- Seals the top of the joint between two cast half covers of a camera head.
- Datum: the head's tilt axis, at mid-width.
- The covers' rims face each other 3.2 mm apart. They are 4 mm wide, and their outline is 140 mm across and reaches 57 mm above the axis.
- On each side the covers close round a fixed ring of 62 mm diameter, centred on the axis. An O-ring lies in that ring's rim, 67.5 mm from mid-width. The seal must run down to it, or water enters at the corner.
- The shaft and drive between the two sides must stay clear.
- Rain, sun and frost; no motion.
- The covers are taken apart for service.
- One per head, 60 a year.

The joint runs up one side, across the top and down the other, so the gasket is an upside-down U in one piece, with no butt joints at the corners. EPDM stands sun and weather. At 60 a year it is laser-cut from sheet, which needs no cutting die.

The sheet is 4 mm thick, and the 3.2 mm gap squeezes it by a fifth. The U is 138 mm wide and 25 mm high, set back 1 mm from the covers' outline.

Its strip is 5 mm wide. Of this, 3 mm bears on the rims and 2 mm stands inward. On the sides the strip reaches from 64 to 69 mm off mid-width, across the O-ring. Both legs end 31 mm above the axis, right on the 62 mm ring. The inner corners have a 1 mm radius. The gasket is bonded to one cover, so it stays put when the other comes off.

The model, in build123d:

```python
"""Crown gasket. x points up, and the tilt axis lies at x = 191; y runs across the head from mid-width, and z through the sheet's thickness."""

from build123d import *

SKIN = 1.9
TILT_H = 191
BARREL_Y = 70
CROWN = 57
SEAM_GASKET_T = 4
SEAM_GASKET_W = 5
SEAM_SET_BACK = 1
SEAL_SEAT_D = 62


def slab(length, width, low, high, radius=0.0, x=0.0, y=0.0, mode=Mode.ADD, plane=Plane.XY):
    with BuildSketch(plane.offset(low)) as outline:
        with Locations((x, y)):
            RectangleRounded(length, width, radius) if radius else Rectangle(length, width)
    extrude(outline.sketch, high - low, mode=mode)


def flat(plane, points, t=SKIN):
    """A flat piece of sheet on the plane, through points in the plane's own x and y."""
    with BuildSketch(plane) as outline:
        Polygon(*points, align=None)
    extrude(outline.sketch, t, dir=plane.z_dir)


def trapezium(plane, rows, t=SKIN):
    """A symmetric flat through rows of (half width, y)."""
    flat(plane, [*rows, *((-half, y) for half, y in rows[::-1])], t)


# Between the covers' rims above the tilt shaft, squeezed by a fifth
low, top, half = TILT_H + SEAL_SEAT_D / 2, TILT_H + CROWN - SEAM_SET_BACK, BARREL_Y - SEAM_SET_BACK
with BuildPart() as gasket:
    trapezium(Plane.XY.rotated((0, 0, -90)), [(half, low), (half, top)], SEAM_GASKET_T)
    slab(2 * (top - SEAM_GASKET_W - low), 2 * (half - SEAM_GASKET_W), 0, SEAM_GASKET_T, 1, x=low, mode=Mode.SUBTRACT)

result = gasket.part
```
